The loose half of a small underwater clamp, which presses a bending actuator strip between two live contacts. Datum: the jaw's front end, on its gripping face; x runs toward the strip's free end, in mm.

- It seats on a fixed heel from x = 0 to 15, which is 8 high.
- Two M2 screws come through that heel at x = 4 and 11 and reach 4 past its face.
- The strip, 8 high, is gripped from x = 15 to 25. The heel's face stands 0.3 proud of the strip's, which leaves room for the contact between strip and jaw.
- A contact clip 0.3 thick slides on from the rear: 2.5 between its legs, the outer leg ending at x = 21, the bend's inside at x = 26.25.
- A silicone cushion, 4 across and 1.5 thick, sits behind the contact at x = 18 and must be squeezed by a fifth. It pushes back with about 9 N.
- The jaw must insulate, and hold its shape in water.
- Five a year; removed at each change of strip.

The jaw touches a live contact and both screws, so metal is out. It also has to hold small threads that are undone often. Phenolic laminate insulates, is stiff and can be tapped directly, so no inserts are needed in a piece only 8 mm high. Milling from plate suits a handful a year.

It is 26 mm long and 4.1 mm thick, which gives each M2 screw two diameters of thread. The last 5.3 mm is stepped down to 2.5 mm, so the clip's short leg lies in the step with 0.3 mm to spare. The nose's edges are rounded to 1 mm to pass inside the clip's bend.

The gripping face is flat apart from the two threaded holes and one pocket, 5 mm across and 1.2 deep. The 1.5 mm cushion stands 0.3 mm proud and is pushed flush, which is the fifth that is asked for. The extra millimetre of diameter gives the silicone room to bulge.

CAD program (CadQuery, mm):

```python
"""Clamp jaw. Two screws draw it down on the support's heel; the cushion in its pocket presses contacts and strip together."""

import cadquery as cq

PLAY = 0.3
STRIP_X, GRIP = 161, 10
TAIL_ROOT = STRIP_X + GRIP
CLAMP_H, NOSE_T, JAW_X, JAW_NOSE = 8, 2.5, 146, 1
JAW_T = 4.1
JAW_L = TAIL_ROOT + JAW_NOSE - JAW_X
CONTACT_RETURN = 4
JAW_STEP = JAW_NOSE + CONTACT_RETURN + PLAY  # length of the thin noses that the contacts wrap
CLAMP_SCREW_XS = (150, 157)  # both ahead of the strip, on the support's heel
CUSHION_X = 164
CUSHION_T = 1.5
CUSHION_SQUEEZE = 0.3
CUSHION_ROOM = 5
M2 = 2

result = (
    cq.Workplane("XZ")
    .polyline([
        (0, 0),
        (JAW_L, 0),
        (JAW_L, -NOSE_T),
        (JAW_L - JAW_STEP, -NOSE_T),
        (JAW_L - JAW_STEP, -JAW_T),
        (0, -JAW_T),
    ])
    .close()
    .extrude(CLAMP_H / 2, both=True)
    .edges("|Y and >X")
    .fillet(JAW_NOSE)
    .faces(">Z")
    .workplane(origin=(0, 0, 0))
    .pushPoints([(x - JAW_X, 0) for x in CLAMP_SCREW_XS])
    .hole(M2)
    .faces(">Z")
    .workplane(origin=(0, 0, 0))
    .pushPoints([(CUSHION_X - JAW_X, 0)])
    .circle(CUSHION_ROOM / 2)
    .cutBlind(-(CUSHION_T - CUSHION_SQUEEZE))
)
```
